Every tool on this robot carries such a plate, the loose half of the changer. Datum: the seat on the changer's flat Ø58 flange. Angles from the robot's dowel.

Changer side:
- a Ø37.9 nose rises 17 mm inside;
- a hardened lock ring, Ø50.07 × 7, lies 3 mm above the datum, and balls pull it toward the robot with 2.6 kN. It must stay in when the tool is parked;
- two 4 mm pins, radius 31.5, a round one at -114° and a diamond one at 66°, rise 7.5 into hardened bushes Ø7 × 8;
- a coding pin, 4 mm, at -24° on the same radius, rises 5.5;
- a seat switch looks at the datum face, radius 33, 145°.

Tool side, 16.5 mm up: a disc with a Ø55 recess, 4.5 deep, four M5 on radius 31.5 at 0° and every 90°, reaching 8 mm in, and a 5 mm dowel at 30°, same radius.

Knocks bring 33 N m, which must not open the seat. Outside up to Ø78. Five yearly.

The seat must stay shut at 33 N m with only 2.6 kN of clamp, so where it bears matters most. The face is relieved by 0.3 mm inside Ø54, and only the rim touches. That holds to about 35 N m. Bearing from the Ø41 bore outward, it would open at 28.

The plate is aluminium 6061-T6, Ø73 × 16.5, turned with pilot and ring seat in one chucking, then drilled and hard anodised.

The lock ring is pressed into a Ø50 H7 bore with up to 0.07 mm of interference, against a shoulder that takes the balls' pull. The shoulder's shear is 2,600 / (π × 50 × 2.7) = 6 MPa.

The bushes sit 0.3 below the face, so they never carry the seat. The coding pin's hole is Ø4.5, so that pin doesn't locate. A Ø54.96 pilot, 3 high, centres the tool.

The model, in build123d:

```python
"""Tool plate."""

from math import cos, hypot, radians, sin, tan
from build123d import *

FIT = 0.04  # play of a pilot or a running fit, off the shaft
PIN_PRESS = 0.02
PITCH = {1.6: 0.35, 3: 0.5, 4: 0.7, 5: 0.8, 6: 1, 8: 1.25}  # metric coarse threads
TAP_DRILL = {1.6: 1.25, 3: 2.5, 4: 3.3, 5: 4.2, 6: 5, 8: 6.8}
CLEAR = {1.6: 1.8, 3: 3.4, 4: 4.5, 5: 5.5, 6: 6.6, 8: 9}
GUIDE_D = 4
GUIDE_R = 31.5
GUIDE_ANGLE, CODING_ANGLE = -114, -24
RING_D = 50
RING_SEAT = 3
PLATE_D, PLATE_H, PLATE_PILOT, PLATE_PILOT_H = 73, 16.5, 55, 3
PLATE_BORE, PLATE_RELIEF, PLATE_RELIEF_H = 41, 54, 0.3  # relieved, the plate seats on the rim of the changer's flange alone
LINER_D, LINER_L, LINER_SINK, CODING_ROOM = 7, 8, 0.3, 7  # guide bushes DIN 179
MOUNT_R = 31.5
MOUNT_TAP = 10
MOUNT_DOWEL, MOUNT_DOWEL_ANGLE, MOUNT_DOWEL_DEPTH = 5, 30, 6
PLATE_OUT = [(PLATE_D, 0, 0.5), (PLATE_D, PLATE_H, 0.5), (PLATE_PILOT - FIT, PLATE_H), (PLATE_PILOT - FIT, PLATE_H + PLATE_PILOT_H, 0.5)]
PLATE_IN = [(PLATE_RELIEF, 0), (PLATE_RELIEF, PLATE_RELIEF_H), (PLATE_BORE, PLATE_RELIEF_H, 0.8), (PLATE_BORE, RING_SEAT), (RING_D, RING_SEAT),
            (RING_D, PLATE_H + PLATE_PILOT_H, 0.8)]
DOWN = (Align.CENTER, Align.CENTER, Align.MAX)


def corners(contour, bore=False):
    """A contour's points (diameter, z), with its chamfers worked out."""
    points = []
    for k, (d, z, *edge) in enumerate(contour):
        if not edge:
            points.append((d, z))
            continue
        for n in (k - 1, k + 1):
            if 0 <= n < len(contour):
                share = edge[0] / hypot((contour[n][0] - d) / 2, contour[n][1] - z)
                points.append((d + (contour[n][0] - d) * share, z + (contour[n][1] - z) * share))
            else:
                points.append((d + edge[0] * (2 if bore else -2), z))
    return points


def half_section(contour, bore=False):
    points = [(d / 2, z) for d, z in corners(contour, bore)]
    with BuildSketch(Plane.XZ) as section:
        Polygon((0, points[0][1]), *points, (0, points[-1][1]), align=None)
    return section.sketch


def bore_section(contour):
    return half_section(contour, bore=True)


def polar(r, angle):
    return r * cos(radians(angle)), r * sin(radians(angle))


def circle_of(r, start=0, count=4):
    return [polar(r, start + k * 360 / count) for k in range(count)]


def on_top(points, z):
    return [Pos(x, y, z) for x, y in points]


def from_below(points, z):
    return [Pos(x, y, z) * Rot(180, 0, 0) for x, y in points]


def hole(d, depth, point=False):
    Cylinder(d / 2, depth, align=DOWN, mode=Mode.SUBTRACT)
    if point:
        with Locations((0, 0, -depth)):
            Cone(0, d / 2, d / 2 / tan(radians(70)), align=DOWN, mode=Mode.SUBTRACT)


def drilled_depth(size, depth):
    return depth + 3 * PITCH[size]


def pilot_drill(d):
    return round(d - 0.2, 1)


def tapped_hole(size, depth):
    hole(size, depth)
    hole(TAP_DRILL[size], drilled_depth(size, depth), point=True)


def dowel_hole(d, depth):
    hole(d, depth)
    hole(pilot_drill(d), depth + 1, point=True)


with BuildPart() as plate:
    revolve(half_section(PLATE_OUT), Axis.Z)
    revolve(bore_section(PLATE_IN), Axis.Z, mode=Mode.SUBTRACT)
    with Locations(*on_top(circle_of(MOUNT_R), PLATE_H)):
        tapped_hole(5, MOUNT_TAP)
    with Locations((*polar(MOUNT_R, MOUNT_DOWEL_ANGLE), PLATE_H)):
        dowel_hole(MOUNT_DOWEL + 0.05, MOUNT_DOWEL_DEPTH + 1)
    with Locations(*from_below(circle_of(GUIDE_R, GUIDE_ANGLE, 2), 0)):
        dowel_hole(LINER_D - PIN_PRESS, LINER_SINK + LINER_L)
        Cone(0, LINER_D / 2 + LINER_SINK, LINER_D / 2 + LINER_SINK, align=DOWN, mode=Mode.SUBTRACT)
    with Locations(*from_below([polar(GUIDE_R, CODING_ANGLE)], 0)):
        hole(CLEAR[GUIDE_D], CODING_ROOM, point=True)
        Cone(0, CLEAR[GUIDE_D] / 2 + 0.5, CLEAR[GUIDE_D] / 2 + 0.5, align=DOWN, mode=Mode.SUBTRACT)

result = plate.part
```
